In the middle of a toy robot's gear train, one piece takes drive from a small gear and passes it on, slowed by 2.6 at each mesh. It spins freely on a 2 mm steel axle, in a space 5.15 mm long between a fixed rib and another gear's end. Measure from the rib.

The driving gear has 10 teeth with a profile shift of +0.4, and is there from the rib to 2.5 mm. The driven one has 26 teeth with a shift of -0.4, from 2.6 to 4.7 mm. Both are acetal, module 0.5 and 20 degrees, on a parallel shaft 9.05 mm away. The piece turns at about 1,350 rpm, and carries at most 15.6 mN m with the motor stalled. Grease is applied once. Make 200,000 a year.

Two meshes at 2.6:1 ask for 26 teeth on one end and 10 on the other. I mould both as one acetal piece, so no joint between them can slip.

The 10-tooth end is the weak one. A stall puts 15.6 mN m / 2.5 mm = 6.2 N on its teeth. I shift its profile by +0.4, which thickens the roots and leaves about 1 mm of material over the bore. The large end gets -0.4 to suit its partner, so both meshes keep the same 9.05 mm centres.

The wheel's face is 2.1 mm wide and the whole gear 5 mm long. That gives 0.15 mm of end play, keeps the wheel about 0.4 mm clear of the driven gear beside it, and lets the small teeth cover that gear's full width.

The bore is 2.08 mm, free on the 2 mm axle. The injection gate's stub lies in a 0.4 mm deep well, so it can't rub on the rib.

The model, in CadQuery:

```python
"""Second gear."""

import math
import cadquery as cq

GATE_WELL_D, GATE_WELL_DEPTH = 2, 0.4  # a pin gate's stub stays below the face
MODULE = 0.5
SHIFT = 0.4
PRESSURE_ANGLE = 20
SMALL_TEETH = 10
LARGE_TEETH = 26
GEAR_FACE = 2.1
GEAR_L = 5
SHAFT_D = 2
RUNNING_PLAY = 0.08
BORE_LEAD = 0.3
GEAR_GATE = (3.8, 0)
RUNNING_BORE = SHAFT_D + RUNNING_PLAY


def tan(degrees):
    return math.tan(math.radians(degrees))


def turned(profile):
    """A solid of revolution from corners (radius, place along the axis)."""
    return cq.Workplane("XZ").polyline(profile).close().revolve(360, (0, 0, 0), (0, 1, 0))


def teeth(count, shift, phase=0.0):
    """An involute spur gear's outline, with a tooth on x turned by phase pitches."""
    pitch, alpha = MODULE * count / 2, math.radians(PRESSURE_ANGLE)
    addendum = 0.9 if shift > 0 else 1.15 if shift < 0 else 1
    base, root, tip = pitch * math.cos(alpha), pitch + MODULE * (shift - 1.25), pitch + MODULE * (shift + addendum)
    low = max(base, root)

    def involute(a):
        return math.tan(a) - a

    def half(r):
        return (math.pi / 2 + 2 * shift * math.tan(alpha) - 0.04) / count + involute(alpha) - involute(math.acos(min(base / r, 1)))

    def at(r, way, k):
        angle = math.tau * (k + phase) / count + way * half(r)
        return r * math.cos(angle), r * math.sin(angle)

    outline = cq.Workplane("XY").moveTo(*at(root, -1, 0))
    for k in range(count):
        if k > 0:
            outline = outline.lineTo(*at(root, -1, k))
        if low > root:
            outline = outline.lineTo(*at(low, -1, k))
        outline = (
            outline.threePointArc(at((low + tip) / 2, -1, k), at(tip, -1, k))
            .lineTo(*at(tip, 1, k))
            .threePointArc(at((low + tip) / 2, 1, k), at(low, 1, k))
        )
        if low > root:
            outline = outline.lineTo(*at(root, 1, k))
    return outline.close()


def gear_bore(d, length):
    """With a lead-in at each end."""
    return turned([(0, 0), (d / 2 + 0.15, 0), (d / 2, BORE_LEAD), (d / 2, length - BORE_LEAD), (d / 2 + 0.15, length), (0, length)])


def gate_well():
    start, end = GATE_WELL_DEPTH, -0.1
    r = GATE_WELL_D / 2
    well = turned([(0, start), (r, start), (r + (start - end) * tan(10), end), (0, end)])
    return well.translate((*GEAR_GATE, 0))


def compound_gear(count, length):
    return (
        teeth(count, -SHIFT, 0.5).extrude(GEAR_FACE)
        .union(teeth(SMALL_TEETH, SHIFT).extrude(length))
        .cut(gear_bore(RUNNING_BORE, length))
        .cut(gate_well())
    )


result = compound_gear(LARGE_TEETH, GEAR_L)
```
